Design the post that carries a toy robot's head and turns it. Heights are from the top of the torso's collar.

The ABS collar is 2 mm thick, halved front and back, with a 20.3 mm hole. A drive shaft comes up from below to +0.8 mm. Its end is a cross, 6 × 2.4 mm sideways and 3.6 × 9 mm fore and aft. It turns the post by 20 degrees each way; torso ribs under the collar, 11.3 mm out and 6.1 mm fore and aft of the axis, are there to stop it.

The head tilts at +49.8 mm about a fore-and-aft axis. Its rear shell has a 6 mm pivot hole in a 2 mm floor, pressed by a 12.6 × 10 mm wave washer, 15 N at 0.8 mm. A 2.9 × 9.5 mm tapping screw with a 9 mm washer keeps it on the pivot. A slot in the head's underside, 36 × 20.6 mm and 44 mm below the axis, must stop the tilt at 10 degrees and never gape. The head's two lower screw posts, 7.6 mm thick, stand 33 mm to each side of the axis and 27 mm below it.

Five 0.8 mm leads pass up inside. Loads: 67 N fore and aft at the pivot, 0.45 N m of twist. 100,000 a year.

The post turns in an ABS collar, so I mould it in acetal, which runs dry. A 20 mm tube fills the collar's hole and meets the ends of the head's slot at 10 degrees. Two 24 mm flanges trap it above and below the collar. Two lugs reach out to 13.6 mm and strike the torso's ribs at 20 degrees.

Above the tube a 2.4 mm blade carries the pivot. Alone it would fail: 67 N × 38.5 mm on its 18 mm width is about 150 MPa. Two fins, 1.6 mm thick and 16 mm deep at the root, bring that to about 20 MPa.

A curved shutter of 41.6 mm radius, centred on the pivot, closes the slot at every tilt. It runs 35 degrees to each side. With 36, its end would overlap a screw post of the head by 0.2 mm at 10 degrees of tilt, and so strike at 9.7 degrees, before the tube does; 35 clears the screw posts by 0.5 mm and still covers the slot, whose ends come to 33 degrees. The pivot has a 5.8 mm spigot and a low step that centres the wave washer. The bore is about 15 mm wide for the leads, with a web across it that holds the socket for the drive shaft. One slide draws the bore downward.

CAD program (CadQuery, mm):

```python
"""Neck post. Y is up, with the top of the torso's collar at Y = 136.2; Z points to the front."""

import math
import cadquery as cq

HEAD_Z = 186
DRAFT = 0.7
PIN_DRAFT = 0.55
ROOT_R = 0.5
RIB = 1.3
PLAY = 0.1
TIGHT = 0.04
LEAD_IN = 0.4
NECK_D, NECK_WALL, NECK_FROM, NECK_TO, NECK_FLANGE_D = 20, 2.4, 130, 147.5, 24
NECK_FLANGES = ((130.6, 133.4), (136.3, 137.9))  # under the collar and on it
BLADE_T = 2.4
PIVOT_D = 13.6
PIVOT_SPIGOT_D = 5.8
PIVOT_FLOOR = 2
PIVOT_PILOT_D = 2.35
FIN_X, FIN_T, FIN_ROOT, FIN_TIP = 5.2, 1.6, 8, 6  # two fins take a knock on the head
LUG_R = 13.6
LUG_T = 3
LUG_FROM = 131.5
LUG_H = 1.8
WAVE_BORE = 10
WAVE_GAP = 0.8
WAVE_LAND_H = 0.5
PIVOT_SEAT = -BLADE_T / 2 - WAVE_GAP
SHUTTER_R, SHUTTER_T, SHUTTER_ARC = 41.6, 1.5, 35  # the arc covers the head's slot, and ends short of its screw posts
ROCKER_W = 6
ROCKER_T = 2.4
ROCKER_TOP = 137
SPINE_T = 3.6
SPINE_H = 4.5


def grown(points, by):
    """A counterclockwise outline moved outward all round."""
    out = []
    for a, b, c in zip([points[-1], *points], points, [*points[1:], points[0]]):
        u, v = (cq.Vector(q[1] - p[1], p[0] - q[0], 0).normalized() for p, q in ((a, b), (b, c)))
        move = (u + v) * (by / (1 + u.dot(v)))
        out.append((b[0] + move.x, b[1] + move.y))
    return out


def block(points, z0, z1, draft=DRAFT):
    """A prism on a polygon at z0 that narrows toward z1 by its draft; a negative draft widens it."""
    shrink = abs(z1 - z0) * math.tan(math.radians(draft))
    low, high = ([cq.Vector(x, y, z) for x, y in grown(points, -by)] for z, by in ((z0, 0), (z1, shrink)))
    flanks = [[low[k - 1], low[k], high[k], high[k - 1]] for k in range(len(low))]
    faces = [cq.Face.makeFromWires(cq.Wire.makePolygon(p, close=True)) for p in (low, high, *flanks)]
    return cq.Workplane(obj=cq.Solid.makeSolid(cq.Shell.makeShell(faces)))


def split_block(points, half):
    """A prism drafted both ways from its parting."""
    return block(points, 0, -half).union(block(points, 0, half))


def split_slab(x0, x1, y0, y1, half):
    return split_block([(x0, y0), (x1, y0), (x1, y1), (x0, y1)], half)


def upright(width, depth, y0, y1, draft=DRAFT):
    """A rectangular bar about Y that narrows from y0 toward y1 by its draft."""
    x, z = width / 2, depth / 2
    return block([(-x, -z), (x, -z), (x, z), (-x, z)], y0, y1, draft).rotate((0, 0, 0), (1, 0, 0), -90)


def post(x, y, d, z0, z1, draft=DRAFT):
    """A round post of diameter d at z0 that narrows toward z1 by its draft."""
    height = abs(z1 - z0)
    tip_r = d / 2 - height * math.tan(math.radians(draft))
    return cq.Solid.makeCone(d / 2, tip_r, height, cq.Vector(x, y, z0), cq.Vector(0, 0, z1 - z0))


def flange(d, y0, y1):
    """A disc about Y whose faces are drafted from the parting."""
    disc = cq.Workplane("XZ", origin=(0, y1 + 1, 0)).circle(d / 2).extrude(y1 - y0 + 2)
    return disc.intersect(split_slab(-d, d, y0, y1, d / 2 + 1))


def neck_bore(start):
    """The way for the head's leads, drafted for a core that draws downward."""
    top = NECK_D / 2 - NECK_WALL - 0.1
    height = NECK_TO - start
    return cq.Solid.makeCone(top + height * math.tan(math.radians(DRAFT)), top, height, cq.Vector(0, start, 0), cq.Vector(0, 1, 0))


def neck_blade():
    """The blade that carries the head's pivot, and its two fins."""
    r, eye, half = NECK_D / 2, PIVOT_D / 2, BLADE_T / 2
    root, seat = NECK_TO - 3, HEAD_Z - eye - 1.2
    fin = [(root, -FIN_ROOT), (NECK_TO, -FIN_ROOT), (seat, -3), (seat + 1, 0), (HEAD_Z, 0), (HEAD_Z - 1.5, FIN_TIP), (NECK_TO, FIN_ROOT), (root, FIN_ROOT)]
    blade = split_block([(1 - r, NECK_TO - 0.6), (r - 1, NECK_TO - 0.6), (eye - 0.2, HEAD_Z), (0.2 - eye, HEAD_Z)], half)
    for x in (-FIN_X, FIN_X):
        side = cq.Workplane("YZ", origin=(-r, 0, 0)).polyline(fin).close().extrude(2 * r)
        blade = blade.union(side.intersect(split_slab(x - FIN_T / 2, x + FIN_T / 2, root - 1, HEAD_Z + 1, r)))
    return blade.edges("|Y").filter(lambda edge: edge.Length() > NECK_D).fillet(ROOT_R)


def arc(radius):
    """Points of the shutter's arc about the head's pivot."""
    angles = [math.radians(-90 + SHUTTER_ARC * k / 6) for k in range(-6, 7)]
    return [(radius * math.cos(a), HEAD_Z + radius * math.sin(a)) for a in angles]


r, half = NECK_D / 2, BLADE_T / 2
neck = flange(NECK_D, NECK_FROM + 0.2, NECK_TO - 0.2)
for span in NECK_FLANGES:
    neck = neck.union(flange(NECK_FLANGE_D, *span))
neck = neck.union(split_block(arc(SHUTTER_R) + arc(SHUTTER_R - SHUTTER_T)[::-1], r + 1))  # closes the head's slot
neck = neck.cut(neck_bore(NECK_FROM - 1))

# web across the bore, with the socket for the drive shaft, here called rocker
web = (
    upright(NECK_D - NECK_WALL, BLADE_T - 0.4, NECK_FROM + 0.3, NECK_TO, -DRAFT)
    .union(upright(ROCKER_W + 2 * RIB, ROCKER_T + 2 * RIB, NECK_FROM + 0.3, NECK_TO, -DRAFT))
    .union(upright(SPINE_T + 2 * RIB, 2 * (SPINE_H + RIB), NECK_FROM + 0.3, NECK_TO, -DRAFT))
)
pivot = cq.Workplane("XY", origin=(0, HEAD_Z, 0))
lug = split_slab(r - 1, LUG_R, LUG_FROM, LUG_FROM + LUG_H, LUG_T / 2)
neck = (
    neck.union(web)
    .union(neck_blade())
    .union(pivot.circle(PIVOT_D / 2).extrude(half, both=True))
    .union(lug)
    .union(lug.mirror("YZ"))
)

spigot = pivot.circle(PIVOT_SPIGOT_D / 2).extrude(PIVOT_SEAT - PIVOT_FLOOR).faces("<Z").chamfer(LEAD_IN)
wave_land = post(0, HEAD_Z, WAVE_BORE - 2 * PLAY, -half, -half - WAVE_LAND_H)  # the step that centres a wave washer
neck = (
    neck.union(spigot)
    .union(wave_land)
    .union(post(0, HEAD_Z, PIVOT_SPIGOT_D + 0.4, 0, 6.5))
    .cut(post(0, HEAD_Z, PIVOT_PILOT_D, -4.5, 7, PIN_DRAFT))
)

socket = upright(ROCKER_W - TIGHT, ROCKER_T - TIGHT, ROCKER_TOP - 8, ROCKER_TOP, 0).union(
    upright(SPINE_T, 2 * SPINE_H - TIGHT, ROCKER_TOP - 8, ROCKER_TOP, 0)
)
relief = upright(ROCKER_W - 1.2, ROCKER_T - 0.4, ROCKER_TOP, NECK_TO - BLADE_T).union(
    upright(SPINE_T - 0.3, 2 * SPINE_H - 1.2, ROCKER_TOP, NECK_TO - BLADE_T)
)
result = neck.cut(socket).cut(relief)
```
